A drone's battery is strapped to a plate that slides in and out over the tank, between two rails. Design the rail, one piece for left and right, 800 a year.

Datum: the tank's top at the rail's mid-length, on the line of its inserts; x points outward, y along the rail.

- Inserts: M4 at y = ±70, up to 1.3 mm out of place against each other.
- Plate: 2 mm thick, underside at z = 7, edge at x = 19.7. Its nose narrows by 3 mm a side over the first 12 mm, and is bevelled on top to 0.3 mm at the tip. Ears at its rear, reaching x = 26, must stop against the rail at y = 80.
- Lock: a plunger with an M6x0.75 thread drops a 3 mm pin into the plate's edge at x = 15, y = 0. The pin's tip is 8.8 mm below the plunger's seat and should end at z = 7.2.
- The plate is put in by feel, often with gloves.
- Hard landing: 160 N a rail, up or down.

The rail is a grooved beam on two feet, milled from 6061 bar. Its groove is 2.3 mm high and 10 mm deep, which gives the plate 0.3 mm of play above and at its edge. Lips of 2 mm and a 3 mm web hold it. With 160 N spread along 160 mm, a lip sees 1 N/mm at up to 10 mm, about 15 MPa.

The upper lip and the web beside the groove are 160 mm long, so the plate's ears stop on the web's end at y = 80. The lower lip runs on 8 mm further at both ends as a shelf with a 30° ramp. The plate is laid on it and pushed, with no slot to find.

At mid-length a pad rises to z = 16, which puts the pin's tip at 7.2. The rail is symmetrical end to end, so turned round it serves the other side, where the plunger's hole stays empty.

The feet are 2.5 mm thick and reach inward over the inserts. Their 5.5 mm holes let the rails be set to the plate before the screws are tightened.

The model, in build123d:

```python
"""Rail. Origin: under the middle of its outer face. Left and right are one piece; one takes the lock."""

import math
from build123d import *

RIDGE_X = 63
RAIL_FEET = 70
RAIL_X, RAIL_L, RAIL_W, RAIL_UNDER, RAIL_H, RAIL_FOOT, RAIL_FOOT_T = 86, 176, 13, 5, 11.3, 28, 2.5
RAIL_HOLE = 5.5                                 # the rails are set to the plate, which takes up the tank's shrinkage
GROOVE_Z, GROOVE_H, GROOVE_DEPTH, GROOVE_L = 7, 2.3, 10, 160     # the lower lip runs on as a shelf that the plate is laid on
RAMP_ANGLE = 30
SHELF_RAMP = 1.5
RAMP_RUN = 1 / math.tan(math.radians(RAMP_ANGLE))
LOCK_PAD = 16
LOCK_PAD_TOP = 16
LOCK_D = 6
LOCK_X = RAIL_X - 8
UP = (Align.CENTER, Align.CENTER, Align.MIN)
Z = Vector(0, 0, 1)


def facing(at, way):
    return Plane(tuple(at), z_dir=way).location


def level(points, z):
    return [(x, y, z) for x, y in points]


def rod(points, way, d, length, mode=Mode.ADD):
    with Locations(*[facing(p, way) for p in points]):
        Cylinder(d / 2, length, align=UP, mode=mode)


def drill(points, way, d, depth):
    rod(points, way, d, depth, Mode.SUBTRACT)


def ramp(edge, way, drop, length):
    """Slopes a top edge that runs along X down to the point edge; way is the side of y on which the piece ends."""
    y, z = edge
    with BuildSketch(Plane.YZ) as wedge:
        Polygon((y, z), (y, z + drop), (y - way * drop * RAMP_RUN, z + drop), align=None)
    extrude(wedge.sketch, length, both=True, mode=Mode.SUBTRACT)


def blend(sketch_builder, radius, where):
    fillet([v for v in sketch_builder.vertices() if where(v)], radius)


RAIL_HOLES = [(RIDGE_X - RAIL_X, y) for y in (RAIL_FEET, -RAIL_FEET)]

inward = (Align.MAX, Align.CENTER, Align.MIN)
with BuildPart() as rail:
    with Locations((0, 0, RAIL_UNDER)):
        Box(RAIL_W, RAIL_L, GROOVE_Z - RAIL_UNDER, align=inward)
        Box(RAIL_W, GROOVE_L, RAIL_H - RAIL_UNDER, align=inward)
        Box(RAIL_W, LOCK_PAD, LOCK_PAD_TOP - RAIL_UNDER, align=inward)
    with Locations(*[(0, y) for _, y in RAIL_HOLES]):
        Box(RAIL_W, RAIL_FOOT, RAIL_UNDER, align=inward)
    with BuildSketch() as feet:
        with Locations(*[(0, y) for _, y in RAIL_HOLES]):
            Rectangle(RAIL_X - RIDGE_X + 7, RAIL_FOOT, align=inward[:2])
        blend(feet, 3, lambda v: v.X < -1)
    extrude(amount=RAIL_FOOT_T)
    with Locations((GROOVE_DEPTH - RAIL_W, 0, GROOVE_Z)):
        Box(RAIL_W, RAIL_L, GROOVE_H, align=inward, mode=Mode.SUBTRACT)
    for way in (1, -1):
        ramp((way * RAIL_L / 2, GROOVE_Z - SHELF_RAMP), way, SHELF_RAMP, RAIL_W)
    drill(level(RAIL_HOLES, 0), Z, RAIL_HOLE, RAIL_FOOT_T)
    drill([(LOCK_X - RAIL_X, 0, LOCK_PAD_TOP)], -Z, LOCK_D, LOCK_PAD_TOP)

result = rail.part
```
